- Job: the platform of a BMX pedal. One face grips a shoe; the other slides on ledges without scoring them.
- Datum: crank face, measured outward along the spindle. Stay 1 mm clear of it.
- Spindle: 18 mm collar up to 2.5 mm; 12.3 mm thick or less between the cups; ends at 112 mm.
- Two steel bearing cups, 19.5 mm across and 6.5 mm high, seat at 12.5 mm (opening to the crank) and 96.5 mm (opening outward). Outer corners R2.55 and R3.
- Seal: 20.1 mm across as made, at 3.5 to 6 mm.
- Dust cap: 20.06 mm skirt, 20.6 x 1.5 mm rim, prised out for service.
- Grip: four M4 x 10 socket screws (heads 7 x 4 mm) and nuts (7 mm across flats, 3.2 mm high), tips at least 3 mm proud.
- Platform 100 to 135 mm each way, 38 mm thick over the grips, 180 g.
- Load: 1,500 N on the middle. Rain, mud, grit.
- 40,000 a year.

Sliding without scoring, low mass and 40,000 a year point to injection-moulded PA6-GF30.

- **Frame:** 113 x 122 x 28 mm. Two windows leave a spine over the bearings and rails round the edge; filled solid, it would weigh about 450 g.
- **Walls:** thick nylon sinks. Side slots leave 4.75 mm plates on a 2.5 mm web, and end pockets core out the end rails.
- **Bore:** seats of 19.35 mm grip the cups by 0.15 mm, against shoulders that take the thrust. The 19.7 mm mouths squeeze seal and cap. A notch in the hub lets a blade under the cap's rim.
- **Screws:** they enter from the sliding face, with heads 17.5 mm deep. Pockets 7.2 mm across flats hold the nuts, 3.3 mm of nylon is clamped, and the tips stand 3.5 mm proud.
- **Studs:** twelve on the grip face's rails, four on its spine and eight on the sliding face.

The model, in build123d:

```python
"""Body. Its origin is its middle, 58 mm outward from the crank face; z points outward, the grip face looks to -y and the sliding or grind face to +y.

BODY_Z and seat_z count from the spindle's crank end, which lies 12.5 mm inside the crank face.
"""

from math import cos, radians, sin, tan
from build123d import *

LENGTH = 113
THICK = 28
BODY_Z = 14  # the body's crank end, above the spindle's crank end
HUB_X = 13.5  # half the flat at each end
SWEEP = 15  # the end rails sweep back by this angle
WIDE_X, NARROW_X = 61, 52.5  # each face is wide on one side: a parallelogram
CORNER_R = 11
BEVEL_W, BEVEL_H = 2, 1.2
DRAFT = 1
END_Z, FACE_Y = LENGTH / 2, THICK / 2
EDGE_Y = FACE_Y - BEVEL_H
SLOPE = tan(radians(SWEEP))
WALL_X, LEAN = (WIDE_X + NARROW_X) / 2, (WIDE_X - NARROW_X) / (2 * EDGE_Y)
SPINE_X, END_RAIL = 10.5, 16.5
WINDOW_WIDE_X, LEDGE_X, WINDOW_NARROW_X, LEDGE_Y = 44.5, 39.5, 36.5, 9.5
FLARE_X, FLARE_TOP_Z, FLARE_BOTTOM_Z = 17, 27, -32
WINDOW_R = 5
SPINE_BEVEL_W, SPINE_BEVEL_Y = 2.6, 5  # the spine's bevels reach further down than the rails'
POST, SLOT_L, SLOT_R, SLOT_BEVEL = 13, 29.5, 2.5, 1
SLOT_H = 18.5  # leaves plates no thicker than the nylon moulds without sinks
SLOT_WEB, SLOT_FLOOR_L = 2.5, 28  # a web behind the slots ties each rail's two plates together
BADGE_L, BADGE_H, BADGE_DEPTH = 9, 16, 0.6  # the sunk oval in the left post
HUB_D, HUB_POCKET_X, POCKET_DEPTH = 25.5, 26.5, 27
CORNER_POCKET_X, CORNER_POCKET_Z, CORNER_LAND = 37.5, 33.5, 4.5
CORNER_FLOOR = Plane((CORNER_POCKET_X, 0, CORNER_POCKET_Z), z_dir=(-SLOPE, 0, 1))
POCKET_R, POCKET_FLOOR, SKIN, RIB_X, RIB_W = 2, 2.3, 4, 19, 2
POST_CORE_X, POST_CORE_W, POST_WALL = 46.5, 8.5, 3
SCOOP_END, SCOOP_MID, SCOOP_X, SCOOP_MID_X, SCOOP_FLANK = 0.8, 1.4, 12.5, 10.5, 2
PANEL_W, PANEL_Z0, PANEL_Z1, PANEL_R, PANEL_SLANT, PANEL_TAPER = 10.4, 22, 50, 2, 28, 30
PANEL_DEPTH, PANEL_TILT = 2.3, 1  # the floor rises with the scoop, from this depth at the body's middle
PANEL_FLOOR = Plane.XZ.rotated((PANEL_TILT, 0, 0)).offset(FACE_Y - PANEL_DEPTH)
DIAMOND_W, DIAMOND_L, DIAMOND_H, DIAMOND_TAPER = 4.4, 5.2, 3.5, 4
DIAMONDS = [(-1.9, 25.6), (1.9, 31.4)]
RAIL_STUDS = [(-44.5, 13, 0), (-44.5, 34, 0), (50.5, 35.5, 45), (52.5, 15, 0)]
END_STUDS = [(-21.5, 46, 0), (21.5, 46, 0)]
STUD_W, STUD_H, STUD_R, STUD_TAPER, DIMPLE_D, DIMPLE_DEPTH = 4.6, 3, 1, 10, 2.4, 0.3
PIN_X, PIN_Z, PIN_PROUD, NUT_TURN = 32, 43.5, 3.5, 10
PIN_L = 10
NUT_AF = 7
NUT_H = 3.2
PIN_HOLE, COUNTERBORE_D, NUT_PLAY = 4.5, 7.6, 0.2
HEAD_Y = -FACE_Y - PIN_PROUD + PIN_L
CONTACT = 30
RACE_ARC = 70
BALL_PLAY = 0.02  # at each race: 0.14 of end play in all, which leaves the nylon room to swell
CUP_D, CUP_H, CUP_WALL, CUP_GRIP = 19.5, 6.5, 1.15, 0.15
MOUTH_D, CUP_LEAD, BORE_W, BORE_H, BORE_DRAFT = 19.7, 0.5, 15, 13.6, 0.5
FLUTE_D, FLUTE_X, FLUTE_Y = 3.6, 3.8, 5.6


class Row:
    """A row of loose balls. Its cup is seated at seat_z above the spindle's crank end, and opens up (way 1) or down (-1)."""

    def __init__(self, ball_d, balls, race_r, cup_hole, land_d, seat_z, way):
        self.ball_d, self.balls, self.race_r = ball_d, balls, race_r
        self.cup_hole, self.land_d, self.seat_z = cup_hole, land_d, seat_z
        shift = race_r - ball_d / 2 - BALL_PLAY  # from a race's centre to the ball's, along the line of contact
        shift_x, shift_z = shift * cos(radians(CONTACT)), shift * sin(radians(CONTACT))
        self.corner_r = CUP_WALL + race_r  # outside the cup
        self.ball_x, self.ball_z = CUP_D / 2 - self.corner_r + shift_x, seat_z + way * (self.corner_r - shift_z)
        self.race_x, self.race_z = self.ball_x + shift_x, self.ball_z - way * shift_z  # centre of the cone's race
        self.waist_x = self.race_x - race_r
        self.end_x, self.race_h = self.race_x - race_r * cos(radians(RACE_ARC)), race_r * sin(radians(RACE_ARC))


INNER = Row(ball_d=2.381, balls=19, race_r=1.4, cup_hole=13.4, land_d=15, seat_z=25, way=-1)  # small balls leave the spindle thick
OUTER = Row(ball_d=3.175, balls=13, race_r=1.85, cup_hole=10, land_d=14, seat_z=109, way=1)
TIP_D = 8
CAP_WALL = 1.5
CAP_RIM_D = 20.6
CAP_PLAY = 0.1
PRY_W, PRY_DEPTH = 4, 2.5  # a notch in the hub lets a blade under the cap's rim
MID_Z = BODY_Z + END_Z


def level(y):
    """The plane parallel to the faces at y; it looks the way the grip face does."""
    return Plane.XZ.offset(-y)


def side_wall(side, out=0):
    """The slanting outer wall of the right (1) or left (-1) rail, or a plane so far outside it."""
    return Plane((side * (WALL_X + out), 0, 0), x_dir=(0, 0, 1), z_dir=(side, side * LEAN, 0))


def rail_z(x, inside=0):
    """Height of the end rail's outer edge at x, or of a line so far inside it."""
    return END_Z - (abs(x) - HUB_X) * SLOPE - inside


def section(y, corners, grow=0):
    """An outline of (x, z, radius) corners at y, grown all round."""
    with BuildSketch(level(y)) as outline:
        Polygon(*[corner[:2] for corner in corners], align=None)
        for x, z, radius in corners:
            if radius:
                fillet(outline.vertices().sort_by_distance((x, z, 0))[0], radius)
        if grow:
            offset(amount=grow, kind=Kind.INTERSECTION)
    return outline.sketch


def frame_corners(left, right):
    upper = [(right, rail_z(right), CORNER_R), (HUB_X, END_Z, 0), (-HUB_X, END_Z, 0), (-left, rail_z(left), CORNER_R)]
    return upper + [(x, -z, r) for x, z, r in reversed(upper)]


def window_corners(outer, inward=0):
    """Outline of the right window, out to x = outer; its side along the spine is moved inward."""
    spine, flare = SPINE_X - inward, FLARE_X - inward
    outer_z, flare_z = rail_z(outer, END_RAIL), rail_z(flare, END_RAIL)
    points = [(outer, outer_z), (flare, flare_z), (spine, FLARE_TOP_Z), (spine, FLARE_BOTTOM_Z), (flare, -flare_z), (outer, -outer_z)]
    return [(x, z, WINDOW_R) for x, z in points]


def both_ways(tool):
    """A feature, and the same half a turn about the spindle."""
    return [tool, tool.rotate(Axis.Z, 180)]


def window():
    """The right window: it narrows from the grip face down to a ledge, and is bevelled on both faces."""
    wide, ledge, narrow = (window_corners(x) for x in (WINDOW_WIDE_X, LEDGE_X, WINDOW_NARROW_X))
    lean = tan(radians(DRAFT))
    with BuildPart() as tool:
        loft([section(-FACE_Y, wide, EDGE_Y * lean + BEVEL_W), section(-EDGE_Y, wide, EDGE_Y * lean), section(LEDGE_Y, wide, -LEDGE_Y * lean)], ruled=True)
        loft([section(LEDGE_Y, ledge, -LEDGE_Y * lean), section(EDGE_Y, narrow, -EDGE_Y * lean), section(FACE_Y, narrow, BEVEL_W - EDGE_Y * lean)], ruled=True)
    return tool.part


def spine_bevel(side):
    """The spine's bevel in the right window, on the grip face (-1) or the grind face (1)."""
    lean = FACE_Y * tan(radians(DRAFT))
    with BuildPart() as tool:
        loft([section(side * SPINE_BEVEL_Y, window_corners(WINDOW_NARROW_X), -2 * lean),
              section(side * FACE_Y, window_corners(WINDOW_NARROW_X, SPINE_BEVEL_W + lean), -lean)], ruled=True)
    return tool.part


def slots():
    """The two blind slots in the right rail, with bevelled mouths in its slanting wall."""
    floor = Plane((WINDOW_WIDE_X + SLOT_WEB, 0, 0), x_dir=(0, 0, 1), z_dir=(1, 0, 0))
    lean = (WIDE_X - WINDOW_WIDE_X) * tan(radians(DRAFT))
    with BuildPart() as tool:
        for plane, length, grow in ((floor, SLOT_FLOOR_L, -lean), (side_wall(1, -SLOT_BEVEL), SLOT_L, 0), (side_wall(1, SLOT_BEVEL), SLOT_L, 2 * SLOT_BEVEL)):
            with BuildSketch(plane), Locations(((POST + length) / 2, 0)):
                RectangleRounded(length + 2 * grow, SLOT_H / plane.z_dir.X + 2 * grow, SLOT_R + grow)
        loft(ruled=True)
        mirror(about=Plane.XY)
    return tool.part


def post_core():
    """A pocket that cores out the left post from the grind face"""
    with BuildPart() as tool:
        with BuildSketch(level(FACE_Y)), Locations((-POST_CORE_X, 0)):
            RectangleRounded(WIDE_X - POST_CORE_X, POST_CORE_W, POCKET_R, align=(Align.MAX, Align.CENTER))
        extrude(amount=THICK - SKIN, taper=DRAFT)
        split(bisect_by=side_wall(-1, -POST_WALL), keep=Keep.BOTTOM)
    return tool.part


def pockets():
    """Pockets that core out the right end rails on each side of the pins"""
    y = FACE_Y - SKIN
    with BuildPart() as tool:
        with BuildSketch(Plane.XY.offset(END_Z)) as corner:
            Polygon((CORNER_POCKET_X, -y), (WIDE_X - CORNER_LAND, -y), (NARROW_X - CORNER_LAND, y), (CORNER_POCKET_X, y), align=None)
            fillet(corner.vertices(), POCKET_R)
        extrude(amount=-POCKET_DEPTH, taper=DRAFT)
        split(bisect_by=CORNER_FLOOR)
        with BuildSketch(Plane.XY.offset(END_Z)) as beside_hub:
            Rectangle(HUB_POCKET_X, 2 * y, align=(Align.MIN, Align.CENTER))
            Circle(HUB_D / 2, mode=Mode.SUBTRACT)
            with Locations((RIB_X, 0)):  # a rib props the two skins
                Rectangle(RIB_W, THICK, mode=Mode.SUBTRACT)
            fillet(beside_hub.vertices(), POCKET_R / 2)
        extrude(amount=-POCKET_DEPTH, taper=DRAFT / 2)
        mirror(about=Plane.XY)
        extrude(section(0, window_corners(WINDOW_WIDE_X), POCKET_FLOOR), FACE_Y, both=True, mode=Mode.SUBTRACT)
    return tool.part


def bore():
    """The stepped bore: a seat with a shoulder all round for each cup, mouths for seal and cap, and the cap's rebate"""
    mouth, seat, rebate = MOUTH_D / 2, (CUP_D - CUP_GRIP) / 2, CAP_RIM_D / 2 + CAP_PLAY
    low, high = INNER.seat_z - MID_Z, OUTER.seat_z - MID_Z
    with BuildPart() as tool:
        with BuildSketch(Plane.XZ) as half:
            Polygon((0, -END_Z), (mouth, -END_Z), (mouth, low - CUP_H - CUP_LEAD), (seat, low - CUP_H), (seat, low), (TIP_D / 2, low),
                    (TIP_D / 2, high), (seat, high), (seat, high + CUP_H), (mouth, high + CUP_H + CUP_LEAD),
                    (mouth, END_Z - CAP_WALL), (rebate, END_Z - CAP_WALL), (rebate, END_Z), (0, END_Z), align=None)
            for row, z in ((INNER, low), (OUTER, high)):
                fillet(half.vertices().sort_by_distance((seat, z, 0))[0], row.corner_r)
        revolve(axis=Axis.Z)
        # Between the cups it tapers from both ends, and four shallow flutes core out the spine's corners
        with BuildSketch(Plane.XY.offset((low + high) / 2)):
            SlotOverall(BORE_W, BORE_H)
            with GridLocations(2 * FLUTE_X, 2 * FLUTE_Y, 2, 2):
                Circle(FLUTE_D / 2)
        extrude(amount=(high - low + CUP_H) / 2, both=True, taper=-BORE_DRAFT)
        with BuildSketch(Plane.XY.offset(END_Z)):
            Rectangle(HUB_X, PRY_W, align=(Align.MIN, Align.CENTER))
        extrude(amount=-PRY_DEPTH, taper=DRAFT)
    return tool.part


def scoop():
    """The spine lies a little under the rails of the grip face; the grind face has the same"""
    with BuildPart() as tool:
        for z, x, depth in ((-END_Z, SCOOP_X, SCOOP_END), (0, SCOOP_MID_X, SCOOP_MID), (END_Z, SCOOP_X, SCOOP_END)):
            floor, top = depth - FACE_Y, depth - FACE_Y - 2 * SCOOP_END
            with BuildSketch(Plane.XY.offset(z)):
                Polygon((x, floor), (-x, floor), (-x - 2 * SCOOP_FLANK, top), (x + 2 * SCOOP_FLANK, top), align=None)
        loft()
    return tool.part


def panels():
    """The two sunk panels in the spine."""
    x, slant = PANEL_W / 2, tan(radians(PANEL_SLANT))
    with BuildPart() as tool:
        with BuildSketch(PANEL_FLOOR) as panel:
            Polygon((x, PANEL_Z1), (-x, PANEL_Z1), (-x, PANEL_Z0 - x * slant), (x, PANEL_Z0 + x * slant), align=None)
            fillet(panel.vertices(), PANEL_R)
        extrude(amount=PANEL_DEPTH, dir=PANEL_FLOOR.z_dir, taper=-PANEL_TAPER)
        mirror(about=Plane.XY)
    return tool.part


def diamonds():
    """Two diamond studs stand in each panel."""
    x, z, slant = DIAMOND_W / 2, DIAMOND_L / 2, tan(radians(PANEL_SLANT))
    with BuildPart() as studs:
        for at in DIAMONDS:
            with BuildSketch(PANEL_FLOOR), Locations(at):
                Polygon((x, z + x * slant), (-x, z - x * slant), (-x, -z - x * slant), (x, x * slant - z), align=None)
            extrude(amount=DIAMOND_H, dir=PANEL_FLOOR.z_dir, taper=DIAMOND_TAPER)
        mirror(about=Plane.XY)
    return studs.part


def pin_places(y):
    """Where the four pins cross y."""
    return [level(y).location * Location((i * PIN_X, k * PIN_Z, 0), -i * k * NUT_TURN) for k in (1, -1) for i in (-1, 1)]


def stud_places(studs):
    """Where these studs and their mirror images stand on the grip face."""
    return [level(-FACE_Y).location * Location((x, side * z, 0), turn) for x, z, turn in studs for side in (1, -1)]


front, back = frame_corners(NARROW_X, WIDE_X), frame_corners(WIDE_X, NARROW_X)
cutters = [tool for half in (window(), spine_bevel(-1), spine_bevel(1), slots(), pockets(), scoop()) for tool in both_ways(half)]
cutters += [bore(), post_core(), panels()]
with BuildPart() as body:
    loft([section(-FACE_Y, front, -BEVEL_W), section(-EDGE_Y, front), section(EDGE_Y, back), section(FACE_Y, back, -BEVEL_W)], ruled=True)
    add(cutters, mode=Mode.SUBTRACT)
    add(diamonds())
    # The left post has a sunk oval; the right one is cored out from its outer wall
    with BuildSketch(side_wall(-1)):
        SlotOverall(BADGE_H, BADGE_L, rotation=90)
    extrude(amount=-BADGE_DEPTH, taper=45, mode=Mode.SUBTRACT)
    with BuildSketch(Plane.YZ.offset(POST_CORE_X)):
        RectangleRounded(SLOT_H, POST_CORE_W, POCKET_R)
    extrude(amount=WIDE_X - POST_CORE_X, taper=-DRAFT, mode=Mode.SUBTRACT)
    # Twelve dimpled studs on the grip face; the grind face has the eight of the long rails
    studs = stud_places(RAIL_STUDS + END_STUDS) + [Rot(0, 0, 180) * place for place in stud_places(RAIL_STUDS)]
    with BuildSketch(*studs):
        RectangleRounded(STUD_W, STUD_W, STUD_R)
    extrude(amount=STUD_H, taper=STUD_TAPER)
    with BuildSketch(*[stud * Pos(0, 0, STUD_H) for stud in studs]):
        Circle(DIMPLE_D / 2)
    extrude(amount=-DIMPLE_DEPTH, taper=STUD_TAPER, mode=Mode.SUBTRACT)
    # Pockets for the nuts, holes for the pins, and counterbores from the grind face
    with BuildSketch(*pin_places(NUT_H - FACE_Y)):
        RegularPolygon((NUT_AF + NUT_PLAY) / 2, 6, major_radius=False)
    extrude(amount=NUT_H, taper=-DRAFT, mode=Mode.SUBTRACT)
    with Locations(*pin_places(0)):
        Cylinder(PIN_HOLE / 2, THICK, mode=Mode.SUBTRACT)
    with BuildSketch(*pin_places(HEAD_Y)):
        Circle(COUNTERBORE_D / 2)
    extrude(amount=HEAD_Y - FACE_Y, taper=-DRAFT, mode=Mode.SUBTRACT)

result = body.part
```
